Job: the rotating axle of a drone's lift motor, 8,000 a year, four in each aircraft. Heights are from the motor's mounting face, upward.

Two ball bearings, 15 mm bore and 9 mm wide, sit at 4 to 13 mm and 24 to 33 mm. Only their outer rings are fixed; the axle must slide through the inner rings at assembly. The cast aluminium bell has a 15 mm bore from 35 to 45 mm and must stay fast and true on the axle. On its top face at 45 mm lies the propeller's hub plate, 10 mm thick with a 20 mm bore, which needs centring. Between upper bearing and bell a ring spring pushes with 80 N.

The propeller pulls upward on the bell with up to 320 N, and this must reach the lower bearing's inner ring from below. Speed is up to 3,500 rpm. Nothing may reach below the mounting face. Rain and chemical mist get in.

Three fits and one pull decide this shaft. It is turned from 420 stainless with grinding stock, hardened, and ground on its seats, because the bell and propeller run only as true as these diameters.

- **Bearings:** 14.99 mm, which slides through both inner rings.
- **Bell:** 15.04 mm from 35 to 45 mm, a 0.04 mm press in the 15 mm bore.
- **Hub plate:** a 19.94 mm head, 4 mm high, centres the 20 mm bore.

The head also rests on the bell's top, so lift can't pull the bell off: it pulls the shaft up with it. A groove 14.3 mm in diameter, just under the lower bearing, takes a 1 mm circlip that passes the pull to the inner ring. Lift and spring together load the groove's side with 400 / 15.9 mm² = 25 MPa. The shaft starts 0.5 mm above the mounting face and is 48.5 mm long.

The model, in build123d:

```python
"""Motor shaft. Slides through both bearings; a wave spring under the bell preloads them against the circlip."""

import math
from build123d import *

PAD_TOP = 45
SHAFT_D, JOURNAL_D, SHAFT_PRESS_D, PILOT_D, PILOT_H = 15, 14.99, 15.04, 20, 4
BEARING_ZS = (4, 24)
CLIP_GROOVE, CLIP_T = 14.3, 1  # DIN 471 for a 15 shaft
SPIGOT_BOTTOM = 35
ORIGIN = [(0, 0)]


def tan(degrees):
    return math.tan(math.radians(degrees))


def outline(corners, plane=Plane.XY, radius=0, inset=0):
    """A sketch through corners (x, y) or (x, y, radius), drawn in by inset."""
    with BuildSketch(plane) as sketch:
        with BuildLine():
            Polyline(*[c[:2] for c in corners], close=True)
        make_face()
        for corner in corners:
            if r := corner[2] if len(corner) > 2 else radius:
                fillet(sketch.vertices().sort_by_distance((*corner[:2], 0))[0], r)
        if inset:
            offset(amount=-inset, kind=Kind.INTERSECTION)
    return sketch.sketch


def bosses(points, d, start, end, plane=Plane.XY, draft=0, mode=Mode.ADD):
    """Round bosses, d across at start; they narrow toward end by the draft."""
    height = abs(end - start)
    radii = (d / 2, d / 2 - height * tan(draft))
    with Locations(*[plane.location * Pos(x, y, (start + end) / 2) for x, y in points]):
        if draft:
            Cone(*(radii if end > start else radii[::-1]), height, mode=mode)
        else:
            Cylinder(d / 2, height, mode=mode)


def holes(points, d, start, end, plane=Plane.XY, draft=0):
    bosses(points, d, start, end, plane, draft, Mode.SUBTRACT)


def turned(profile, mode=Mode.ADD):
    """A profile of (radius, z), revolved about z."""
    revolve(outline(profile, Plane.XZ), Axis.Z, mode=mode)


def ring(outer, bore, start, end):
    with BuildPart() as piece:
        bosses(ORIGIN, outer, start, end)
        holes(ORIGIN, bore, start, end)
    return piece.part


SHAFT_PROFILE = [(SHAFT_D / 2 - 0.5, 0.5), (JOURNAL_D / 2, 1.3), (JOURNAL_D / 2, SPIGOT_BOTTOM - 0.5), (SHAFT_PRESS_D / 2, SPIGOT_BOTTOM),
                 (SHAFT_PRESS_D / 2, PAD_TOP), (PILOT_D / 2 - 0.03, PAD_TOP), (PILOT_D / 2 - 0.03, PAD_TOP + PILOT_H)]

with BuildPart() as shaft:
    turned([(0, 0.5), *SHAFT_PROFILE, (0, PAD_TOP + PILOT_H)])
    add(ring(PILOT_D, CLIP_GROOVE, BEARING_ZS[0] - CLIP_T - 0.1, BEARING_ZS[0]), mode=Mode.SUBTRACT)

result = shaft.part
```
